- Axle of one roller in the rim of an omnidirectional wheel on a patrol robot.
- Datum: the roller's middle. Steel brackets 2 mm thick stand on both sides, their inner faces at ±14.5 mm, each with a 4 mm hole on the pin's axis. The pin must also hold the brackets together.
- The roller turns on two dry plain bushes with bores of 8.06 mm. They lie just inside the brackets, and each bears over about 7 mm.
- Load: up to 810 N across the roller when the wheel hits a lip. It can act anywhere along the roller's 44 mm, so at worst 22 mm from the middle.
- Water, grit and no lubricant.
- Number: 4,800 a year.

With 4,800 a year, this should be one quick job on a bar lathe. I choose 303 stainless: it cuts freely, and gives the dry bushes a smooth surface that resists water.

The body is 8 mm across and 29 long, so its shoulders set the brackets' distance. The load is worst at the roller's end, outside both bushes. Their middles lie at ±9.8 mm, so the nearer one bears 810 × 31.8 / 19.6 = 1,314 N, and presses with 1,314 / (8 × 7) = 23 MPa. The nearer bracket bears 810 × 37.5 / 31 = 980 N, and under the bush 980 N × 5.7 mm bend the pin with about 111 MPa.

The ends step down to 4.03 mm, a press of 0.03 in the brackets' holes. That fixes the pin and ties the brackets together without nuts. The nearer end shears with 980 / 12.8 = 77 MPa, and at its root 980 N × 1 mm bend it with about 152 MPa. 303 yields at 190 MPa or more, so it holds. The ends are 2.6 mm long and stand out by 0.6, so their 0.3 mm lead-in lies outside the bracket and the whole hole is filled.

The part in CadQuery (millimetres):

```python
"""Large pin."""

import cadquery as cq

LARGE_PIN = (8, 4)
BRACKET_T = 2
BRACKET_SPAN = 29


def make_large_pin():  # pressed into the brackets on both sides
    d, spigot = LARGE_PIN[0], LARGE_PIN[1] + 0.03
    proud, lead = 0.6, 0.3
    end = BRACKET_SPAN / 2 + BRACKET_T + proud
    spigots = cq.Workplane("XY").cylinder(2 * end, spigot / 2)
    return (
        cq.Workplane("XY")
        .cylinder(BRACKET_SPAN, d / 2)
        .union(spigots)
        .faces("<Z or >Z")
        .edges()
        .chamfer(lead)
    )


result = make_large_pin()
```
